A wire brush drum needs a cover at each end that closes its stack of brush sections and backs the outermost wires when they are pushed sideways. Heights count from the plane where a lip on the centre tube presses on the cover's outer face, between radius 28.6 and 29.7 mm; the drum's end plane is 2.2 mm above it. The cover must slide along the 50.8 mm tube past four splines at 90°, of 3 mm radius and reaching radius 27.1 mm. The tube is then swelled to 51.2 mm, to fill the cover's hole. Below it lies a dished plate, whose crest is at −0.5 mm and radius 35.8 to 36.7 mm, with a hollow inside radius 34.7 mm. The outermost wires pass radius 44 mm at about −0.3 mm, and the cover may be 94 mm across at most, to leave wire to wear. It carries no drive torque, is seen by the buyer and is stored in damp sheds. Yearly need: 100,000.

A thin dished ring does this job, and at 100,000 a year it is stamped from 0.8 mm DC01 sheet and painted against damp.

The inner part is flat, as a seat for the lip. Its underside is at −0.8 mm, so it drops 0.3 mm into the plate's hollow and locates there. From radius 34.5 to 37 mm the sheet steps up 1.1 mm, which clears the plate's crest. It then rises gently toward the edge and stays just below the drum's end plane.

At 89 mm diameter the rim turns back down to the seat plane. This stiffens the edge and puts a backing close behind the wires. The rim's cut edge faces them, so it is deburred.

The 51.2 mm hole is 0.4 mm wider than the tube, until the tube is swelled to fill it. It has four notches of 3.1 mm radius, which pass the splines with 0.1 mm to spare. Their mouths are rounded by 1.2 mm to clear the splines' roots. The hole is pierced after forming, so that the draw does not distort it.

The model, in build123d:

```python
"""End flange."""

from build123d import *

HOLE_D = 51.2  # in plates and flanges
TUBE_WALL = 1.2
BEAD_R = 3
BEAD_H = 1.5
BEAD_ROOT = TUBE_WALL  # inside radius where a spline leaves the tube's wall
SPLINE_AXIS_R = HOLE_D / 2 + BEAD_H - BEAD_R
SPLINE_ANGLE = 45  # of the first notch, from the X axis
NOTCH_R = BEAD_R + 0.1
FLANGE_D = 89
FLANGE_T = 0.8
STEP_FOOT_R = 34.5
STEP_TOP_R = 37
STEP_H = 1.1
CROWN_H = 2.2
RIM_H = 2.2
FLANGE_BEND = 1.4
KEYWAYS = 4
FLANGE_PROFILE = [(FLANGE_D / 2, CROWN_H - RIM_H), (FLANGE_D / 2, CROWN_H), (STEP_TOP_R, STEP_H),
                  (STEP_FOOT_R, 0), (HOLE_D / 2, 0)]


def sheet(profile, bend, thickness):
    """The section of a formed sheet, which lies on the left of its profile."""
    with BuildLine(mode=Mode.PRIVATE) as line:
        FilletPolyline(*profile, radius=bend)
    return Face(line.wire().offset_2d(thickness, side=Side.LEFT))


def notched_hole():
    """A hole with a notch for each of the tube's splines, its mouth rounded to the spline's roots."""
    with BuildSketch() as hole:
        Circle(HOLE_D / 2)
        with PolarLocations(SPLINE_AXIS_R, KEYWAYS, SPLINE_ANGLE):
            Circle(NOTCH_R)
        fillet(hole.vertices(), BEAD_ROOT)
    return hole.sketch


profile = FLANGE_PROFILE
bend = FLANGE_BEND
thickness = FLANGE_T

with BuildPart() as ring:
    with BuildSketch(Plane.XZ):
        add(sheet(profile, bend, thickness))
    revolve(axis=Axis.Z)
    extrude(notched_hole(), amount=thickness, both=True, mode=Mode.SUBTRACT)

result = ring.part
```
